We need 5,000 a year of the rod that turns a screw's rotation into the piston stroke of a hand-held pipette, at 15 to 40 °C. In mm from the upper face of its nut at home, the nut is 6 across and 5 long, the M4 screw reaches up to 23.3 below that face, and the top of the 3 mm piston stem, which the rod only pushes, is 39.6 below; the rod moves 13.8 up and 2.8 down through an 8.9 bore, which ends 7 below, and a 7 bore, which begins 15.2 below. A slot 1.8 wide through the upper bore's wall, 4.45 to 5.8 from the axis, must stop it turning and end its upward travel, and a light gate at height 0, 7.6 out on that side, with a gap 2 wide and 3.9 to 5.8 above the slot's mid-plane, must trip at home. Loads are 32 N along the rod and 32 N mm at motor stall.

The rod slides on every stroke, so I mould it in acetal, which runs with little friction and holds the pressed-in nut.

The hollow is 24 mm deep, which leaves 0.7 mm beyond the screw at the top of the travel. Around it the body tapers from 6.7 to 6.2 mm, so it passes the 7 mm bore with walls of about 1 mm. Only the part round the nut is 8.5 mm across, and it slides in the 8.9 mm bore.

Below the hollow the rod is solid and narrows to 3.4 mm. That avoids a thick section that would sink, and 32 N / 9.1 mm² = 3.5 MPa is light.

A wing 4 mm long and 1.6 mm thick runs in the slot. At stall it sees 32 / 4.45 = 7 N sideways. Its upper end meets the end of the slot and stops the rod. If the motor stalls there, the screw pulls harder than the 32 N of a stroke: at a thread friction of 0.1, 32 N mm on the M4 thread gives 32 / 0.32 = 100 N. On the 1.35 × 1.6 mm of the wing's end that meets the slot's, that is 46 MPa, under acetal's yield of about 55 MPa at 40 °C. The same pull draws the nut toward the open end of its pocket, where only the press fit holds it, so moulded samples must show that the nut stays in at 100 N.

The wing carries on outward and turns up into a flag 0.9 mm thick. The flag's edge is level with the nut's upper face, so it reaches the beam exactly at home.

CAD program (CadQuery, mm):

```python
"""Drive rod. Carries the nut; its wing keeps it from turning and ends in the flag for the home gate"""

import cadquery as cq

TIPS_X = -108.5
STEM_X = 20.4
STEM_L = 74
BOARD_Z = 6.8
NUT_X, NUT_D, NUT_L = 25.5, 6, 5
HOME_GATE = (NUT_X, -7.6)


def turned(*rows):
    """A round piece about X, from the corners (x, diameter) of its section."""
    return (
        cq.Workplane("XY")
        .polyline([(x, d / 2) for x, d in rows])
        .close()
        .revolve(360, (0, 0, 0), (1, 0, 0))
    )


ROD_L, ROD_HOLLOW = NUT_X - (TIPS_X + STEM_X + STEM_L), 24


def rod_bore():
    return turned((0, 0), (0, NUT_D), (-NUT_L, NUT_D - 0.1), (-NUT_L, 4.75), (-ROD_HOLLOW, 4.25), (-ROD_HOLLOW, 0))


flag = HOME_GATE[1]


def wing_section(t, w):
    top = BOARD_Z - 1.9 + w
    return [(-3.5, -t), (-3.5, t), (flag + w, t), (flag + w, top), (flag - w, top), (flag - w, -t)]


rod = turned((0, 0), (0, 8.5), (-6.2, 8.3), (-6.2, 6.7), (-ROD_HOLLOW - 0.6, 6.2), (-ROD_HOLLOW - 2, 3.8), (-ROD_L, 3.4), (-ROD_L, 0))
wing = (
    cq.Workplane("YZ", origin=(-4, 0, 0))
    .polyline(wing_section(0.76, 0.42))
    .close()
    .workplane(offset=4)
    .polyline(wing_section(0.8, 0.46))
    .close()
    .loft(ruled=True)
)

result = rod.union(wing).cut(rod_bore())
```
